A gripping arm is a long box fixed to a foot. This is the box's side wall next to the load. Lengths are from the foot's face, heights from the arm's centre line.

- Screw heads on the foot come to within 166 mm below the centre line.
- The arm's cast nose starts at 1,242 mm and is 110 mm high.
- The opposite wall's middle is 93 mm away at the foot and closes in by 2° toward the nose. Plates 10 mm thick close the box above and below, between the walls.
- A swivelling pad hangs on an upright pin inside the box, at 1,161 mm. Its ear, 88 mm high and up to 60 long, comes through this wall.
- The pad pushes the arm sideways with up to 17.4 kN.
- The pad's back must find a flat stop on this wall.
- Painted. Four a year.

Sideways bending puts one wall in tension and the other in compression, so the wall's height matters most near the foot. I cut it by laser from 8 mm S355: 320 mm high at the foot, narrowing to 110 at 275 mm above the centre line and at 465 mm below it. The corners there have a 200 mm radius. At the foot it clears the screw heads by 6 mm.

The hardest-worked section is at 465 mm. There 17.4 kN × 0.696 m = 12.1 kN m acts on walls 77 mm apart. That makes 158 kN in 110 × 8 mm, or 180 MPa, before the closing plates help.

The ear's window is 84 × 90 mm with 6 mm corners, as high as the space between the closing plates. It leaves only 10 mm above and below, but the lever from its edge to the pin is just 42 mm. The rest of the face stays flat as the pad's stop.

The part in CadQuery (millimetres):

```python
"""Inner cheek."""

import cadquery as cq

FRAME_Y = 750
FRAME_T = 25
RAIL_Y = FRAME_Y + FRAME_T
SLOT_FLOOR = 22
SLIDE_PLAY = 0.15
GUIDE_BAR = 50
STRIP_T = 2.5
STRIP_SINK = 1
STRIP_STAND = STRIP_T - STRIP_SINK
FOOT_Y = RAIL_Y + SLOT_FLOOR + SLIDE_PLAY + STRIP_STAND + GUIDE_BAR
FOOT_T = 40
ARM_Y = FOOT_Y + FOOT_T
ARM_L = 1242
ARM_H = 110
ARM_FLARE = 160
ARM_FLARE_L = (465, 275)
CHEEK_T = 8
FLANGE_T = 10
PIVOT_Y = 2050
EAR_WINDOW = 84


def make_arm_cheek():
    h = ARM_H / 2
    throats = (ARM_FLARE_L[0], -h), (ARM_FLARE_L[1], h)
    lower, upper = [cq.selectors.NearestToPointSelector((x, y, CHEEK_T / 2)) for x, y in throats]
    return (
        cq.Workplane("XY")
        .polyline([(0, -ARM_FLARE), throats[0], (ARM_L, -h), (ARM_L, h), throats[1], (0, ARM_FLARE)])
        .close()
        .extrude(CHEEK_T)
        .edges(lower + upper)
        .fillet(200)
    )


window = (
    cq.Workplane("XY")
    .center(PIVOT_Y - ARM_Y, 0)
    .rect(EAR_WINDOW, ARM_H - 2 * FLANGE_T)
    .extrude(CHEEK_T)
    .edges("|Z")
    .fillet(6)
)

result = make_arm_cheek().cut(window)
```
